- Keeps a toothed belt from running off the end of a small steel pulley; one is needed at each end.
- The pulley is 40.15 mm across its teeth and 33.5 long over them.
- At each end of the teeth it steps down to a 33.9 mm shoulder, and a thin soft collar stands out beyond that.
- The belt is 32 wide, and its back stands about 1.5 above the tooth tips. It wanders sideways and rubs lightly.
- 3000 rpm, 12,000 a year, some coolant mist.

The side force is light, so 1 mm of DC01 sheet is enough, and at this number it is a press part. The blank is flared first and pierced and trimmed afterwards, so that forming can't pull the 34 mm bore out of round.

The bore slips over the pulley's shoulder. The thin collar is then rolled outward over the edge of the rim, which holds it without screws or welds.

The outside is 47, nearly 2 mm above the belt's back. From about the tooth tips outward the rim leans away by 15°, with an inside bend radius of 3. A belt that wanders meets a slope that guides it back, and at the edge the opening is 0.8 wider at each end, 1.6 in all. Tumbling takes the burrs off, because the belt would find them, and the rim is blackened.

The part in CadQuery (millimetres):

```python
"""Pulley rim."""

import math
import cadquery as cq

RIM_D = 47
RIM_T = 1
RIM_FLAT_D = 41
RIM_FLARE = 15
RIM_BEND = 3
RIM_BORE = 34


def lean(depth, angle):
    return depth * math.tan(math.radians(angle))


def section(points):
    """Half section (r, z) to revolve; the corners marked by a third number are rounded."""
    corners = [p[:2] for p in points]
    sketch = cq.Sketch().polygon(corners + corners[:1])
    for r, z, size in (p for p in points if len(p) == 3):
        sketch = sketch.vertices(cq.selectors.NearestToPointSelector((r, z, 0))).fillet(size).reset()
    return sketch


def rim_faces():
    """The belt's side and the outer side of a rim, from the bore to the edge; it flares toward +z."""
    knee, flare = RIM_FLAT_D / 2, math.radians(RIM_FLARE)
    edge = (RIM_D / 2, lean(RIM_D / 2 - knee, RIM_FLARE))
    return ([(RIM_BORE / 2, 0), (knee, 0, RIM_BEND + RIM_T), edge],
            [(RIM_BORE / 2, RIM_T), (knee - lean(RIM_T, RIM_FLARE / 2), RIM_T, RIM_BEND), (edge[0], edge[1] + RIM_T / math.cos(flare))])


belt_side, outer_side = rim_faces()
rim = (
    cq.Workplane("XZ")
    .placeSketch(section(belt_side + outer_side[::-1]))
    .revolve(360, (0, 0, 0), (0, 1, 0))
)

result = rim
```
